At the top of a laboratory hand pump, this piece links the sleeve that the hand lifts to the threaded adjuster on the glass piston, and must unscrew so that the piston can be drawn out for cleaning. The sleeve's end (height 0) is 61 mm across with an M58 x 1 inside thread 8 mm deep; the adjuster has an M42 x 1 thread on twelve spring fingers from -3 to 5.4 mm, whose beads at 0 must be kept from opening, then a 43.8 mm collar and a 41 x 2 O-ring on a 41 mm groove, centred at 7.7 mm, that needs a smooth bore to rub in. The adjuster shifts 1.5 mm each way for calibration, under a removable 64.6 mm snap cover that rests at 13 mm with a 61 mm skirt, 4.5 mm deep, beaded by 0.4 mm; loads are 30 N up or down, with steam at 121 °C, for 8,000 pumps a year.

Two threads joined by a web make the link: M58 x 1 outside for the sleeve and M42 x 1 in a central hub for the adjuster. The web is 2.2 mm thick. Where it meets the hub's upper wall, 30 N makes 30 / (π × 47.6 × 2.2) = 0.09 N/mm² in shear.

The hub's thread runs from -3 to 3.9 mm. It surrounds the finger beads through the whole 1.5 mm shift each way, so they cannot open. Its upper end is also the calibration stop, 1.5 mm below the adjuster's collar.

Above it the hub widens to a smooth 44.4 mm bore, which squeezes the O-ring from 2 to 1.7 mm and so brakes the setting. A wider mouth leads the ring in.

The outside flares from 61 to 65 mm, so fingers can lift under it. The rim has a recess for the cover's bead and an 8 mm notch for prising it off.

Polypropylene stands the steam. It is injection moulded, with a core that unscrews from the hub.

The part in FreeCAD (millimetres):

```python
"""Piston seat. An O-ring on the adjuster rubs in the bore above the thread and keeps the calibration."""

import FreeCAD as App
import Part
from FreeCAD import Vector

WALL = 1.8  # of the mouldings
SLEEVE_TOP = 420
SEAT_TOP = 433
PISTON_TOP = 429
ADJUSTER_D = 42
TRIM = 1.5  # calibration, each way
BRAKE_D, BRAKE_CORD, BRAKE_SQUEEZE, BRAKE_GROOVE_W = 41, 2, 0.3, 2.6
ADJUSTER_STOP = BRAKE_GROOVE_W + 1
SLEEVE_D = 61
SEAT_THREAD_D, SEAT_THREAD_H = 58, 7.5
SEAT_FLARE = [(SLEEVE_D / 2, 0), (30.9, 4), (31.9, 8), (32.4, 11), (32.6, SEAT_TOP - SLEEVE_TOP)]
SEAT_WEB, SEAT_MOUTH_D, HUB_DOWN, HUB_H = 2.2, 61, 3, PISTON_TOP - ADJUSTER_STOP - TRIM - SLEEVE_TOP
BRAKE_H, BRAKE_WALL, PRY_W, PRY_H = 12, 1.6, 8, 1
COVER_SKIRT = 4.5
BARB = 0.4


def barb(r, foot):
    """The cover's snap bead, from above."""
    return [(r, foot + 2.2), (r + BARB, foot + 2), (r + BARB, foot + 1.2), (r - 0.1, foot)]


h, mouth, hub, r = SEAT_TOP - SLEEVE_TOP, SEAT_MOUTH_D / 2, ADJUSTER_D / 2, SEAT_THREAD_D / 2
groove, brake = h - COVER_SKIRT, BRAKE_D / 2 + BRAKE_CORD - BRAKE_SQUEEZE

flare = Part.BSplineCurve()
flare.interpolate([Vector(x, 0, z) for x, z in SEAT_FLARE])
points = [SEAT_FLARE[-1], (mouth + 0.1, h), *barb(mouth, groove), (r - 0.5, SEAT_WEB + 1), (r - 1, SEAT_WEB), (brake + BRAKE_WALL + 0.1, SEAT_WEB),
          (brake + BRAKE_WALL, BRAKE_H), (brake + 0.4, BRAKE_H), (brake, BRAKE_H - 0.7), (brake, HUB_H), (hub, HUB_H),
          (hub, -HUB_DOWN), (hub + WALL, -HUB_DOWN), (hub + WALL + 0.1, 0), (r - 2.2, 0), (r - 2, -SEAT_THREAD_H), (r, -SEAT_THREAD_H), (r, 0), SEAT_FLARE[0]]
outline = Part.makePolygon([Vector(x, 0, z) for x, z in points])
profile = Part.Face(Part.Wire([flare.toShape()] + outline.Edges))
seat = profile.revolve(Vector(0, 0, 0), Vector(0, 0, 1), 360)

# Notch for prising off the cover
notch = Part.makeBox(PRY_W, PRY_W, PRY_H, Vector(-PRY_W / 2, mouth - PRY_W / 2, h - PRY_H))
seat = seat.cut(notch)

result = seat
Part.show(result)
```
